Battery packs lie side by side on a drone's flat deck, and one of these at each end of each pack keeps it from sliding; straps hold it down. Measured from the deck's centre along the pack, the pack's end comes to 87.5 mm, and the stop's face should stand at 90 mm. The deck has an M3 press nut at 78 mm, under the pack. Its rounded edge lies 82 to 89 mm out where the stop goes. The pack rests on rubber pads 12 mm high that reach out to 65 mm. A pack weighs 1.15 kg, and a hard landing can push it endways at 3 g, which is 34 N. Four go on each aircraft, so 1,200 a year, for outdoor use.

A foot under the pack and an upstand at its end make an L, which is sold as standard angle. I saw 16 mm lengths from 20 x 20 x 2 mm aluminium 6061-T6 angle, drill one hole in a jig, round the upstand's edges and anodise them. Nothing needs forming.

The 20 mm upstand rises 8 mm past the pack's underside, enough to catch its end while the pack still lifts out once the straps are off. Sharp edges on it could cut the wrap of a lithium pack that is lifted past them or driven against them, so its top and sides are rounded to 0.5 mm before the stops are anodised. That leaves 7.5 mm of flat face to meet the pack's end. The foot points inwards and ends 72 mm from the deck's centre, short of the rubber pads. It uses the 12 mm of space under the pack, so the stop takes no length beyond its own 2 mm wall.

The 3.2 mm hole is 14 mm from the outer corner, over the press nut. If the pack pushes at the very top, 34 N on 18 mm bends the wall with 612 N mm. Over 16 x 2² / 6 = 10.7 mm³, less 0.2 mm³ for the rounded edges, that is 58 MPa. The square-edged foot overhangs the deck's edge and bends with 34 x 19 = 646 N mm, or 60 MPa. Both are well within the alloy's strength.

CAD program (FreeCAD, mm):

```python
"""Deck stop. The origin is its outer corner, level with the deck's top and past its edge, 92 mm from the deck's centre.
x runs along the foot toward that centre, y up the upstand, and z along the angle from its middle."""

import FreeCAD as App
import Part
from FreeCAD import Vector

CLEAR = {2: 2.2, 2.5: 2.7, 3: 3.2}  # ISO 273 fine
DECK_STOP = (20, 2, 16)
DECK_STOP_SCREW = 14
DECK_STOP_EDGE = 0.5  # radius that spares the pack's wrap

leg, wall, length = DECK_STOP
stop = Part.makeBox(wall, leg, length, Vector(0, 0, -length / 2))  # the upstand
stop = stop.makeFillet(DECK_STOP_EDGE, [edge for edge in stop.Edges if edge.CenterOfMass.y > wall])  # all its edges but those at the bottom
foot = Part.makeBox(leg - wall / 2, wall, length, Vector(wall / 2, 0, -length / 2))  # the foot
stop = stop.fuse(foot).removeSplitter()
stop = stop.cut(Part.makeCylinder(CLEAR[3] / 2, wall, Vector(DECK_STOP_SCREW, 0, 0), Vector(0, 1, 0)))

result = stop
Part.show(result)
```
